- Seals a plastic cover to the underside of a mower's hood, round the keypad's circuit board.
- The sealing line is a rectangle, 59.7 × 123 mm, with 5 mm corners.
- Hood side: a flat wall end, from 1.2 mm inside that line to 1 mm outside it.
- Cover side: a flat rim, from 0.4 mm inside the line to 2.8 mm outside it.
- Four small screws pull the cover against fixed stops, which leave 1 mm between the faces. They stand 6.5 mm outside the two short sides of the line, 36 mm apart, so the long sides have no screw between their ends.
- Splashes and hose spray from below; summer heat under a dark hood.
- The cover is opened for repair now and then.
- 50,000 a year.

With four small screws and long free sides, the seal must need little force, or the cover would bow away between them. Solid rubber would be too stiff; closed-cell foam is soft and still holds water back.

It is 1.5 mm thick when free and 1 mm when fitted, a squeeze of one third. That leaves some reserve where the faces are not quite flat.

The frame is 4 mm wide, from 1.2 mm inside the line to 2.8 mm outside, so it covers both faces even though they do not lie exactly over each other. They overlap by 1.4 mm, and that band does the sealing. The outer edge stays clear of the screws, so no holes are needed.

A flat frame of constant thickness is cut from sheet with a steel-rule die.

CAD program (FreeCAD, mm):

```python
"""Keypad gasket. Closed-cell foam, drawn free: the cover squeezes it to 1.
X runs rearward from the mower's front tip, Y from its middle; Z runs up from the cover's rim toward the hood."""

import FreeCAD as App
import Part
from FreeCAD import Vector

KEYBOX_X = (386.5, 446.2)
KEYBOX_HALF = 61.5


def slab(x0, x1, half, z0, z1, r):
    """A block with round corners."""
    block = Part.makeBox(x1 - x0, 2 * half, z1 - z0, Vector(x0, -half, z0))
    corners = [e for e in block.Edges if abs(e.CenterOfMass.z - (z0 + z1) / 2) < 1e-6]
    return block.makeFillet(r, corners)


def keybox_outline(out, z0, z1):
    """The line on which the keypad's cover seals, moved outward."""
    return slab(KEYBOX_X[0] - out, KEYBOX_X[1] + out, KEYBOX_HALF + out, z0, z1, 5 + out)


gasket = keybox_outline(2.8, 0, 1.5).cut(keybox_outline(-1.2, 0, 1.5))

result = gasket
Part.show(result)
```
